A spring barrel that balances a robot's arm swings on two trunnions. One runs in the turret; this removable part holds the other, so that the barrel can be laid in from the side.

Datum: the front dowel on the turret's upright seat face.

- The seat has 10 mm dowels at 0 and 150 mm behind. Six M16 threads lie 6 mm above the datum, at 89, 62 and 35 mm ahead and 188, 215 and 242 mm behind.
- The trunnion's axis is 340 mm behind and 298 mm up. The stub is 50 mm in diameter, reaches 37.5 mm past the seat face, and runs in a bush 55 mm outside and 40 mm long.
- A cap over the stub has four M6 screws on a 78 mm circle.
- A cable rail on the outer side has M12 screws at 0 and 40 mm ahead, 88 mm up, and 97 and 147 mm behind, 126 mm up.
- The trunnion pulls with 9.8 kN, forward and 22° upward.
- 1,500 a year.

The pull acts almost 300 mm above the screws, so it tries to turn the part on its seat. About the middle of the screws the moment is 3.6 kN m. The two groups of three M16 are 277 mm apart, so each resists 3.6 / 0.277 = 13 kN by friction, besides half the pull itself.

Ductile iron, sand cast flat, gives a broad web with thicker places only where something seats. The web is 32 mm thick and the machined faces are 42 mm apart, which houses the 40 mm bush. A 100 mm boss surrounds its 55 mm bore. Pads on the outer side bring the screw heads and the rail to one milled plane.

The front dowel has a round hole. The rear one has a slot pointing at it, which takes up scatter in their distance. All cuts are made from two sides.

The part in build123d (millimetres):

```python
"""Cheek. x runs forward, y outward from the turret and z up. The datum, the front dowel on the seat face, is at (0, 336.5, 378)."""

import math
from collections import namedtuple
from functools import cache
from build123d import *

X, Y, Z = Vector(1, 0, 0), Vector(0, 1, 0), Vector(0, 0, 1)
ORIGIN = Vector(0, 0, 0)
DRAFT = math.tan(math.radians(1.5))
STOCK = 4  # on the machined faces of castings
LEAD = 0.8  # lead-in chamfer of seats
PITCH = {3: 0.5, 4: 0.7, 5: 0.8, 6: 1, 8: 1.25, 10: 1.5, 12: 1.75, 16: 2, 20: 2.5, 24: 3}
CLEAR = {3: 3.4, 4: 4.5, 5: 5.5, 6: 6.6, 8: 9, 10: 11, 12: 13.5, 16: 17.5, 20: 24}
Holes = namedtuple("Holes", "points way d depth kind pitch", defaults=("drilled", None))
Seat = namedtuple("Seat", "at way d high bore fit", defaults=(0, False))
Flat = namedtuple("Flat", "at way along long wide high", defaults=(2 * STOCK,))
Slot = namedtuple("Slot", "at way along d depth")
SLOT_FLOAT = 1


def plan(z):
    return Plane.XY.offset(z)


def side(y):
    return Plane.XZ.offset(-y)


def facing(at, way):
    """The plane through at that looks along way; its own x is up, or forward if it lies level."""
    return Plane(at, x_dir=X if abs(way.Z) > 0.9 else Z - way * way.Z, z_dir=way)


def ring(at, way, r, angles, first=0):
    """Points on a circle: so many at even steps, or at the given angles."""
    angles = [360 * k / angles for k in range(angles)] if isinstance(angles, int) else angles
    return [facing(at, way).from_local_coords(Vector(r, 0, 0).rotate(Axis.Z, first + a)) for a in angles]


def grid(xs, ys, zs):
    return [Vector(x, y, z) for x in xs for y in ys for z in zs]


def above(holes, thick, shift=ORIGIN, past=0):
    """The clearance holes in a piece of that thickness which lies on these tapped ones."""
    return Holes([p + holes.way * thick + shift for p in holes.points], holes.way, CLEAR[holes.d], thick + past)


def outline(points, plane):
    """A closed outline through (u, v) or (u, v, corner radius)."""
    with BuildSketch(plane, mode=Mode.PRIVATE) as sketch:
        Polygon(*[p[:2] for p in points], align=None)
        for u, v, *radius in points:
            if radius:
                fillet(sketch.vertices().sort_by_distance((u, v, 0))[0], radius[0])
    return sketch.sketch


def belt(circles, plane, inset=0):
    """The outline of a belt laid anticlockwise round circles (u, v, radius); a negative radius is a hollow."""
    circles = [(Vector(u, v), r - inset) for u, v, r in circles]
    pairs = list(zip(circles, circles[1:] + circles[:1]))
    leaves = [math.atan2((b - a).Y, (b - a).X) - math.acos((p - q) / (b - a).length) for (a, p), (b, q) in pairs]
    with BuildSketch(plane, mode=Mode.PRIVATE) as sketch:
        with BuildLine():
            for k, ((a, p), (b, q)) in enumerate(pairs):
                wrap = (leaves[k] - leaves[k - 1]) % math.copysign(math.tau, p)
                ways = [Vector(math.cos(t), math.sin(t)) for t in (leaves[k - 1], leaves[k - 1] + wrap / 2, leaves[k])]
                ThreePointArc(*[a + w * p for w in ways])
                Line(a + ways[2] * p, b + ways[2] * q)
        make_face()
    return sketch.sketch


def oblong(u0, u1, v0, v1, r):
    return [(u0 + r, v0 + r, r), (u1 - r, v0 + r, r), (u1 - r, v1 - r, r), (u0 + r, v1 - r, r)]


def drafted(circles, view, start, end, parting=None, edge=0):
    """A belt's outline drawn from start to end, widest at the parting; its ends away from the parting are rounded."""
    parting = start if parting is None else parting
    with BuildPart(mode=Mode.PRIVATE) as block:
        loft([belt(circles, view(h), abs(h - parting) * DRAFT) for h in sorted({start, parting, end})], ruled=True)
        if edge:
            fillet([e for h in {start, end} - {parting} for e in block.edges() if abs(view(h).to_local_coords(e.center()).Z) < 0.01], edge)
    return block.part


def turned(profile, at=ORIGIN, way=Z, mode=Mode.ADD):
    """Revolves (radius, height) about way through at."""
    across = facing(at, way).x_dir
    return revolve(outline(profile, Plane(at, x_dir=across, z_dir=across.cross(way))), Axis(at, way), mode=mode)


def boss(at, way, d, sunk):
    """A cast boss with its face at at."""
    return turned([(0, -sunk), (d / 2 + sunk / 5, -sunk), (d / 2, 0), (0, 0)], at, way)


def slab(circles, view, start, end, mode=Mode.ADD):
    return extrude(belt(circles, view(start)), abs(end - start), dir=(view(end).origin - view(start).origin).normalized(), mode=mode)


def brick(x0, x1, y0, y1, z0, z1, mode=Mode.ADD):
    with Locations(((x0 + x1) / 2, (y0 + y1) / 2, (z0 + z1) / 2)):
        return Box(abs(x1 - x0), abs(y1 - y0), abs(z1 - z0), mode=mode)


def core_hole(holes):
    """Diameter and full depth of the hole that is drilled for a tap."""
    pitch = holes.pitch or PITCH[holes.d]
    return round(holes.d - pitch + 0.01, 1), holes.depth + 2 * pitch


def cutters(cut):
    """What a flat, a slot, a seat or a set of holes takes away."""
    with BuildPart(mode=Mode.PRIVATE) as tool:
        if isinstance(cut, Flat):
            brick(-cut.long / 2, cut.long / 2, -cut.wide / 2, cut.wide / 2, 0, cut.high)
            planes = [Plane(cut.at, x_dir=cut.along, z_dir=cut.way)]
        elif isinstance(cut, Slot):
            slab([(s * SLOT_FLOAT, 0, cut.d / 2) for s in (-1, 1)], plan, 0, -cut.depth)
            planes = [Plane(cut.at, x_dir=cut.along, z_dir=cut.way)]
        elif isinstance(cut, Seat):
            r, h = cut.d / 2, cut.high
            turned([(0, 0), (r, 0), *([(r, h - LEAD), (r + 2 * LEAD, h + LEAD), (0, h + LEAD)] if cut.fit else [(r, h), (0, h)])])
            planes = [facing(cut.at, cut.way)]
        else:
            end = [(0, -cut.depth)]
            if cut.kind == "tapped":
                d, deep = core_hole(cut)
                end = [(d / 2, -cut.depth), (d / 2, -deep), (0, -deep - d / 2 * math.tan(math.radians(20)))]
            turned([(0, 0), (cut.d / 2, 0), (cut.d / 2, -cut.depth), *end])
            planes = [facing(p, cut.way) for p in cut.points]
    return [plane.location * tool.part.solid() for plane in planes]


def machine(*cuts):
    """Takes flats, slots and seats, then holes, off the piece being built. A dictionary holds the cuts by set-up."""
    cuts = [c for cut in cuts for c in (sum(cut.values(), []) if isinstance(cut, dict) else [cut])]
    faces = [[cut] for cut in cuts if isinstance(cut, (Flat, Slot)) or isinstance(cut, Seat) and cut.bore]
    spots = [cut for cut in cuts if isinstance(cut, Seat) and not cut.bore]
    for group in filter(None, [*faces, spots, [cut for cut in cuts if isinstance(cut, Holes)]]):
        add([tool for cut in group for tool in cutters(cut)], mode=Mode.SUBTRACT)


def hole_and_slot(dowels):
    """For two dowels that are tight in the other piece: a hole, and a slot that points at it and takes up the scatter of their distance"""
    first, second = dowels.points
    return [dowels._replace(points=[first]), Slot(second, dowels.way, (second - first).normalized(), dowels.d, dowels.depth)]


BALANCER_Y, BARREL_HALF = 178, 158
TRUNNION = Vector(-340, BALANCER_Y, 676)
BUSH_D = 55
CHEEK_T = 42
CHEEK_Y = BALANCER_Y + BARREL_HALF + 0.5
CHEEK_HOLES = Holes(grid((89, 62, 35, -188, -215, -242), (CHEEK_Y,), (384,)), Y, 16, 30, "tapped")
CHEEK_DOWELS = Holes(grid((0, -150), (CHEEK_Y,), (378,)), Y, 10, 12, "reamed")


def cap_holes(at, way):
    return Holes(ring(at, way, 39, 4, 45), way, 6, 12, "tapped")


CHEEK_FACE = CHEEK_Y + CHEEK_T
OUTER_CAP_AT = Vector(TRUNNION.X, CHEEK_FACE, TRUNNION.Z)
CHEEK = [(110, 362, 16), (92, 482, 24), (TRUNNION.X, TRUNNION.Z, 62), (-640, 370, -362), (-246, 366, 20)]
CHEEK_PADS = [oblong(14, 110, 364, 404, 6), oblong(-260, -168, 364, 404, 6), oblong(-20, 60, 448, 484, 6), oblong(-166, -78, 486, 522, 6)]
RAIL_HOLES = Holes(grid((0, 40), (CHEEK_FACE,), (466,)) + grid((-97, -147), (CHEEK_FACE,), (504,)), Y, 12, 20, "tapped")
CHEEK_CUTS = {
    "inner": [Flat(Vector(-70, CHEEK_Y, 378), -Y, X, 410, 76), Seat(OUTER_CAP_AT - Y * CHEEK_T, -Y, 116, 2 * STOCK), Seat(OUTER_CAP_AT + Y, -Y, BUSH_D, CHEEK_T + 1, 0, True),
              *hole_and_slot(CHEEK_DOWELS._replace(way=-Y))],
    "outer": [Flat(Vector(-75, CHEEK_FACE, 442), Y, X, 390, 176), Seat(OUTER_CAP_AT, Y, 116, 2 * STOCK), above(CHEEK_HOLES, CHEEK_T), RAIL_HOLES, cap_holes(OUTER_CAP_AT, Y)]}


@cache
def cheek_skin():
    with BuildPart() as skin:
        add(drafted(CHEEK, side, CHEEK_Y + 6, CHEEK_FACE - 4, edge=9))
        add(drafted(oblong(-258, 118, 350, 408, 14), side, CHEEK_Y + 6, CHEEK_Y - STOCK))
        for pad in CHEEK_PADS:
            add(drafted(pad, side, CHEEK_FACE - 20, CHEEK_FACE + STOCK))
        boss(OUTER_CAP_AT + Y * STOCK, Y, 100, 12)
        boss(OUTER_CAP_AT - Y * (CHEEK_T + STOCK), -Y, 100, 12)
    return skin.part


with BuildPart() as cheek:
    add(cheek_skin())
    machine(CHEEK_CUTS)

result = cheek.part
```
